Cover the chain that drives a feeding boat's port paddle wheel, so that hands and weed stay out from above, ahead and outboard.

Datum: the wheel's axis at the chain's mid-plane; x aft, y up, z outboard, in mm. The chain is 14.5 wide. It reaches 52.5 from the axis, and 34.5 from the motor's axis at x 350, y -37; the motor can slide 14 further aft. Hubs and shaft ends reach z 25. The wheel's 20 mm shaft passes outboard and is already in place when the cover goes on from above.

M5 threads face up at z 46: at x -40 and 40 on a deck at y -33.3, and at x 420 on a seat at y -49.5. The deck runs from x -75 to 75, and is cut away for the chain from x -48 aft, to z 14 on either side. A beam starts at x 405. Outboard you have room to z 100.

It is wet, and gets knocked by hand. 200 a year.

One sheet can do nearly all of this: a side plate outboard of the chain, with lips folded inboard over the top and down the front.

The plate's inner face is at z 31, which clears the hubs and shaft ends by 6 mm. The lips reach 39 mm inboard from there, just past the chain's far edge. The top slopes down toward the smaller motor sprocket and stays at least 12 mm above the taut chain.

A slot 32 mm wide, open at the bottom, lets the plate drop over the shaft. Alone, it would leave a hole 32 mm wide and 23 mm high between shaft and deck, through which a finger reaches the turning sprocket and chain. So a separate angle of the same sheet, 112 mm long, is then slid in under the shaft and held on the two deck feet by their screws; its upright, 20 mm high against the plate, closes the slot to 2 mm below the shaft. Beside the shaft, gaps of 6 to 8 mm remain, too narrow for a finger. The angle can't be one piece with the cover, which would then not pass the shaft. The program draws it as closing_angle, apart from the cover in result; it needs its own place in the parts list, and the boat mustn't run without it. Behind the deck the plate reaches lower, to cover the chain's lower run to within about 1 mm, and stops 4 mm short of the beam.

Three feet fold outboard, where a hex key reaches their screws from above. Their 6.5 mm holes give the M5 screws some play.

The lips stiffen the sheet, so 1 mm stainless 304 is enough. It is laser-cut, folded and powder-coated black.

The part in build123d (millimetres):

```python
"""Port chain guard, and apart from it the angle that closes its slot. Its origin lies on the wheel's axis, on its inner face; x aft, y up, z outboard."""

import math
from build123d import *

THIN = 1
THICK = 3
DECK_Z = 230
RAIL_NUT = (8, 13, 18, 1.5, 16)
TUBE_NUT = (5, 7, 10, 1, 18)  # a round, closed-end rivet nut
TUBE = 30
RAIL_PAD_T = RAIL_NUT[3]
RAIL_Z = DECK_Z + RAIL_PAD_T
FRAME_Z = RAIL_Z + THICK
REAR_BEAM_X = 465
BEAM_TOP = FRAME_Z + TUBE
UCP_HEIGHT = 33.3
AXLE_X = 45
AXLE_Z = 315
GUARD_SCREW_OUT = 15
GUARD_SCREW_X = 40
SHAFT_D = 20


def outline(*corners, holes=(), slots=()):
    """A sketch through corners (x, y) or (x, y, radius), with holes (x, y, d) and slots (x, y, length, width, angle)."""
    with BuildSketch() as sketch:
        Polygon(*[c[:2] for c in corners], align=None)
        for x, y, radius in [c for c in corners if len(c) == 3]:
            fillet(sketch.vertices().sort_by_distance((x, y, 0))[0], radius)
        for x, y, d in holes:
            with Locations((x, y)):
                Circle(d / 2, mode=Mode.SUBTRACT)
        for x, y, length, width, angle in slots:
            with Locations((x, y)):
                SlotOverall(length, width, rotation=angle, mode=Mode.SUBTRACT)
    return sketch.sketch


def tab(width, length, radius=3, holes=(), slots=()):
    """A leg with two round corners, for flange()."""
    return outline((0, 0), (width, 0), (width, length, radius), (0, length, radius), holes=holes, slots=slots)


def flange(sheet, a, b, angle, t, leg):
    """Bends the sheet, whose underside is that plane, at its edge from a to b, with an inside radius of t.

    The leg lies to the left of that way, and its sketch has its origin at a. Returns the leg's plane.
    """
    start, end = sheet.from_local_coords((*a, 0)), sheet.from_local_coords((*b, 0))
    along, up = (end - start).normalized(), sheet.z_dir
    pivot = Axis(start + up * (2 * t if angle > 0 else -t), along if angle > 0 else -along)
    edge = Face(Wire.make_polygon([start, end, end + up * t, start + up * t]))
    revolve(edge, pivot, abs(angle))
    turn = Axis((0, 0, 0), along)
    plane = Plane(pivot.position + (start - pivot.position).rotate(turn, angle), x_dir=along, z_dir=up.rotate(turn, angle))
    extrude(plane * leg, t, dir=plane.z_dir)
    return plane


t, reach, front, back = THIN, 38, -52, REAR_BEAM_X - AXLE_X + 15
deck, beam = 2 * t - UCP_HEIGHT, BEAM_TOP + TUBE_NUT[3] + 2 * t - AXLE_Z
high, low = (front, 72), (back, 4)
toe = (front - (high[1] - deck) * (high[1] - low[1]) / (back - front), deck)  # the front is square to the top
corners = [toe, (-16, deck), (-16, 16, 15), (16, 16, 15), (16, deck), (80, deck), (80, -60, 5), (back - 34, -72, 5), (back - 34, beam), (back, beam), low, high]
with BuildPart() as guard:
    extrude(outline(*corners), t)
    flange(Plane.XY, high, low, -90, t, tab(math.dist(high, low), reach))
    flange(Plane.XY, toe, high, -90, t, tab(math.dist(toe, high), reach))
    for x, y, half in ((-GUARD_SCREW_X, deck, 16), (GUARD_SCREW_X, deck, 16), (back - 15, beam, 12)):
        flange(Plane.XY, (x + half, y), (x - half, y), 90, t, tab(2 * half, 22, holes=[(half, GUARD_SCREW_OUT - 2 * t, 6.5)]))

# A second piece, not in result: an angle, slid in under the shaft once the guard is in place; it lies on the deck feet, under their screws
half, low, top = GUARD_SCREW_X + 16, deck + t, -SHAFT_D / 2 - 2
with BuildPart() as closing_angle:
    face = Plane.XY.offset(t)
    extrude(face * outline((-half, low), (half, low), (half, top, 3), (-half, top, 3)), t)
    holes = [(half + s * GUARD_SCREW_X, GUARD_SCREW_OUT - 3 * t, 6.5) for s in (-1, 1)]
    flange(face, (half, low), (-half, low), 90, t, tab(2 * half, 21, holes=holes))

result = guard.part
```
